This propeller lifts one corner of a 1.6 kg quadcopter and turns anticlockwise seen from above. Two per craft make 40,000 a year.

Datum is the top face of the motor's 12 mm boss, on the motor's axis. A right-hand M6 × 1 stud rises 12 mm from it. The neighbouring rotor axes are 320 mm away. The arm's top lies 10 mm below the datum beside the motor and rises to 3 mm below it 127 mm inward.

A trim cap is glued into the top of the hub. Its rim is 14.4 mm across, and its skirt is 12.3 outside, about 10 inside and 2.6 deep.

Thrust is 3.9 N in hover at about 5,400 rpm and 8.5 N at most, at 8,000 rpm. The motor gives 0.10 N m continuously and 0.15 in bursts. Users fit and remove the propeller by hand, outdoors.

Disc area saves hover power, but torque grows with diameter. Two blades sweeping 254 mm, with a pitch of 114, leave 66 mm to the next disc and suit a motor of 0.10 N m.

Glass-filled nylon is stiff enough for thin blades and moulds in one shot. Each blade carries up to 4.25 N at about 89 mm radius. At the hub's rim that is 0.34 N m on some 9 mm³, or 38 MPa, so the blade is about 3.5 mm thick there and thins to 1 mm at the tip. The chord is widest, 28 mm, near mid-span. The blades rise toward their tips, away from the arm.

The hub is 16.6 mm across and 16.5 high. Its M6 thread is 13.5 mm deep, so the 12 mm stud never bottoms and the hub seats on the boss. Drag tightens a right-hand thread in this direction of turn. A ring groove round the threaded core takes the cap's skirt and keeps the hub's walls thin for moulding.

CAD program (build123d, mm):

```python
"""Anticlockwise propeller."""

import math
from bisect import bisect
from build123d import *

RIB_DRAFT = 0.7
PROP_PITCH = 114
BLADE = [(6, 5, -3, 3.6), (17, 9.4, -2.5, 3), (31, 13.6, -5.8, 2.6), (47, 15.7, -9.2, 2.3), (66, 16.3, -11.5, 2), (84, 15, -12.3, 1.7), (105, 11.3, -10.2, 1.4), (120, 7, -7.2, 1.2), (126.9, 0, -4.8, 1)]
BLADE_LAND, BLADE_ROOT_Z, BLADE_TIP_Z = 0.85, 3.5, 9
HUB_D = 16.6
HUB_H = 16.5
CAP_D = 14.4
HUB_BORE, HUB_BOSS, HUB_FLOOR, HUB_THREAD = 12.4, 8.6, 5.5, 13.5
ADD, CUT = Mode.ADD, Mode.SUBTRACT


def tan(degrees):
    return math.tan(math.radians(degrees))


def rod(d, z0, z1, draft=0, mode=ADD):
    """A round of diameter d at z0 that runs to z1 and widens by the draft on its way."""
    base = Plane((0, 0, z0), x_dir=(1, 0, 0), z_dir=(0, 0, z1 - z0))
    length = abs(z1 - z0)
    add(Solid.make_cone(d / 2, d / 2 + length * tan(draft), length, base) if draft else Solid.make_cylinder(d / 2, length, base), mode=mode)


def smooth(rows, column, x):
    """A column's value at x, on a curve through the rows that never overshoots them."""
    xs, values = [r[0] for r in rows], [r[column] for r in rows]
    rates = [(b - a) / (q - p) for p, q, a, b in zip(xs, xs[1:], values, values[1:])]
    slopes = [rates[0], *(2 * p * q / (p + q) if p * q > 0 else 0 for p, q in zip(rates, rates[1:])), rates[-1]]
    k = min(max(bisect(xs, x) - 1, 0), len(xs) - 2)
    step = xs[k + 1] - xs[k]
    t = (x - xs[k]) / step
    return (1 - t) ** 2 * ((1 + 2 * t) * values[k] + t * step * slopes[k]) + t * t * ((3 - 2 * t) * values[k + 1] + (t - 1) * step * slopes[k + 1])


def blade_seat(r, y):
    """Height of the blade's flat underside: a helix that unwinds into the hub."""
    slope = PROP_PITCH / (2 * math.pi) * r / (r ** 4 + 22 ** 4) ** 0.5
    return BLADE_ROOT_Z + (BLADE_TIP_Z - BLADE_ROOT_Z) * math.sin(abs(r) / BLADE[-1][0] * math.pi / 2) ** 2 + slope * y


def blade(hand):
    wires = []
    for k in range(21):
        r = BLADE[0][0] + (BLADE[-1][0] - BLADE[0][0]) * k / 20
        lead, trail, thick = (smooth(BLADE, column, r) for column in (1, 2, 3))
        spot = lambda f, up: Vector(r, hand * (lead + (trail - lead) * f), blade_seat(r, lead + (trail - lead) * f) + up)
        back = [spot(f, BLADE_LAND + (thick - BLADE_LAND) * share) for f, share in ((0, 0), (0.1, 0.62), (0.32, 1), (0.65, 0.7), (1, 0))]
        wires.append(Wire([Edge.make_spline(back, parameters=[0, 0.13, 0.35, 0.66, 1]), Edge.make_line(back[-1], spot(1, 0)), Edge.make_line(spot(1, 0), spot(0, 0)), Edge.make_line(spot(0, 0), back[0])]))
    return Solid.make_loft(wires)


def hub_groove():
    with BuildPart() as groove:
        rod(HUB_BORE, HUB_H + 2, HUB_H)
        rod(HUB_BORE, HUB_H, HUB_FLOOR, -RIB_DRAFT)
        rod(HUB_BOSS, HUB_H + 2, HUB_FLOOR, 1, CUT)
    return groove.part


def propeller_moulding(hand):
    with BuildPart() as prop:
        with BuildSketch(Plane.XZ):
            with BuildLine():
                Polyline((0, HUB_H + 0.5), (0, 0), (HUB_D / 2 - 0.2, 0), (HUB_D / 2, BLADE_ROOT_Z + 0.3), (HUB_D / 2 - 0.2, HUB_H - 4))
                RadiusArc((HUB_D / 2 - 0.2, HUB_H - 4), (CAP_D / 2, HUB_H), -10)
                Polyline((CAP_D / 2, HUB_H), (HUB_BORE / 2 - 0.5, HUB_H), (HUB_BORE / 2 - 0.5, HUB_H + 0.5), (0, HUB_H + 0.5))
            make_face()
        revolve(axis=Axis.Z)
        with PolarLocations(0, 2):
            add(blade(hand))
        add(hub_groove(), mode=CUT)
    return prop.part


hand = 1

with BuildPart() as prop:
    add(propeller_moulding(hand))
    rod(6, 0, HUB_THREAD, mode=CUT)  # M6 x 1, the motor stud's thread
    rod(5, 0, HUB_THREAD + 1.6, mode=CUT)

result = prop.part
```
